This carries the rear power electronics, so they can be wired on the bench and dropped into the rover as one. Make one.

Datum: tray centre; x across the rover, y rearward. M5 threads in the floor: x ±300, y ±138.

Each unit has two M4 x 8 screws along y through a 3 mm foot (centre; pitch):

- four drives, 70 wide: x ±200 and ±285, y 0; 108
- main fuse: -120, 40; 80
- two contactors: -45, ±45; 68
- resistor: -110, -55; 56
- branch fuses: 9, 0; 80
- fuse block: 80, 0; 150

Four cable posts with M5 studs, 10 long: x ±185.5 and ±268.5, y -106.

Total 3 kg, doubled by bumps. All screws go in from above, and nothing may touch the floor. Dust, some heat.

Screws from above need threads that stay put, and the studs need air below. So the tray is a hat: a crown 660 x 240, 25 above the floor, with feet along both long sides. The cable posts' studs end 8 below the crown's underside and leave 15 free.

Clinch nuts give the threads, twenty M4 and four M5. They need sheet thick enough to grip, and 2 mm also carries the load: 60 N in the middle of the 240 span is 3.6 N m, about 27 MPa over a 200 mm width.

5052-H32 folds well at a 2 mm inside radius and conducts the drives' heat. The sheet is laser-cut and folded, then drilled in a jig, so the holes don't inherit the spread of the bends. The foot holes are 6 mm for M5. The nuts go in last.

CAD program (build123d, mm):

```python
"""Rear tray."""

from math import dist
from build123d import *

HARNESS = {"wheel": (18, 11, 10), "steering": (14, 9.5, -11), "encoder": (5, 24, -2)}  # each corner's cables: diameter first; the other two figures aren't used here
TRAY_Y, TRAY_L, TRAY_W, TRAY_H, TRAY_T, TRAY_FOOT, TRAY_SCREWS = 370, 660, 240, 25, 2, 148, (600, 276)
SERVO_X, SERVO_PITCH = {"wheel": 285, "steering": 200}, 108
TRAY_UNITS = {"Inertial unit": [(100, 0)], "Main fuse": [(-120, 40)], "Contactor": [(-45, 45), (-45, -45)], "Precharge resistor": [(-110, -55)],
              "Branch fuses": [(9, 0)], "Fuse block": [(80, 0)]}
UNIT_PITCH = {"Inertial unit": 50, "Main fuse": 80, "Contactor": 68, "Precharge resistor": 56, "Branch fuses": 80, "Fuse block": 150}  # of their screws
UNITS_ON = {"front": list(TRAY_UNITS)[:1], "rear": list(TRAY_UNITS)[1:]}
CLIP_REACH = 7.5
POST_Y = 264
CLEAR = {3: 3.4, 4: 4.5, 5: 5.5, 6: 6.6, 8: 9, 10: 11, 12: 13.5}
CLINCH = {3: (4.2, 6.3, 1.5), 4: (5.4, 7.9, 2), 5: (6.4, 8.7, 2), 6: (8.7, 11, 4)}  # self-clinching nuts: hole, body, height


def grid_of(across, along, at=(0, 0)):
    return [(at[0] + i * across / 2, at[1] + j * along / 2) for j in (-1, 1) for i in (-1, 1)]


def outline(corners):
    """A lathe outline from corners (diameter, z) or (diameter, z, chamfer), as points (radius, z)."""
    plain, points = [(c[0] / 2, c[1]) for c in corners], []
    for k, (corner, here) in enumerate(zip(corners, plain)):
        if len(corner) == 2:
            points.append(here)
            continue
        for other in (plain[k - 1], plain[(k + 1) % len(plain)]):
            points.append(tuple(h + (o - h) * corner[2] / dist(here, other) for h, o in zip(here, other)))
    return points


def half_section(corners):
    return Plane.XZ * Face(Wire.make_polygon(outline(corners)))


class Drilled(BasePartObject):
    """A hole of a given length down from each location, with a counterbore (diameter, depth) if wanted."""

    def __init__(self, d, length, counterbore=None):
        wide, deep = counterbore or (d, 0)
        step = [(wide, -deep), (d, -deep)] if counterbore else []
        super().__init__(Solid.revolve(half_section([(0, 0), (wide, 0), *step, (d, -length), (0, -length)]), 360, Axis.Z), mode=Mode.SUBTRACT)


def clip_reach(name):
    """From a clip's screw to the axis of its cable."""
    return HARNESS[name][0] / 2 + CLIP_REACH


def on_top(z, points):
    return [Pos(x, y, z) for x, y in points]


SERVO_SCREWS = [(side * x, s * SERVO_PITCH / 2) for side in (-1, 1) for x in SERVO_X.values() for s in (-1, 1)]
TOWARD = {"front": -1, "rear": 1, "left": 1, "right": -1}  # along y, along x


def unit_screws(end):
    return SERVO_SCREWS + [(x, y + s * UNIT_PITCH[unit] / 2) for unit in UNITS_ON[end] for x, y in TRAY_UNITS[unit] for s in (-1, 1)]


def cable_posts(end):
    """On a tray, beside each motor cable: its name, its side, and the place."""
    return [(name, s, (s * (x - clip_reach(name)), TOWARD[end] * (POST_Y - TRAY_Y))) for name, x in SERVO_X.items() for s in (-1, 1)]


def hat_section(half, foot, height, t):
    """Sheet folded to a hat, inside radius one thickness: half is the crown's outside, foot the brim's tip."""
    with BuildSketch() as hat:
        Polygon((-foot, 0), (t - half, 0), (t - half, height - t), (half - t, height - t), (half - t, 0), (foot, 0), (foot, t), (half, t), (half, height), (-half, height), (-half, t), (-foot, t), align=None)
        for bends, radius in (([(half - t, 0), (half, height)], 2 * t), ([(half, t), (half - t, height - t)], t)):
            fillet([v for v in hat.vertices() if any(dist((abs(v.X), v.Y), bend) < 0.01 for bend in bends)], radius)
    return hat.sketch


def tray(end, *more):
    with BuildPart() as sheet:
        extrude(Plane.YZ * hat_section(TRAY_W / 2, TRAY_FOOT, TRAY_H, TRAY_T), TRAY_L / 2, both=True)
        with Locations(on_top(TRAY_T, grid_of(*TRAY_SCREWS))):
            Drilled(CLEAR[5] + 0.5, TRAY_T)
        for points, size in ((unit_screws(end), 4), ([at for *_, at in cable_posts(end)], 5), *more):
            with Locations(on_top(TRAY_H, points)):
                Drilled(CLINCH[size][0], TRAY_T)
    return sheet.part


result = tray('rear')
```
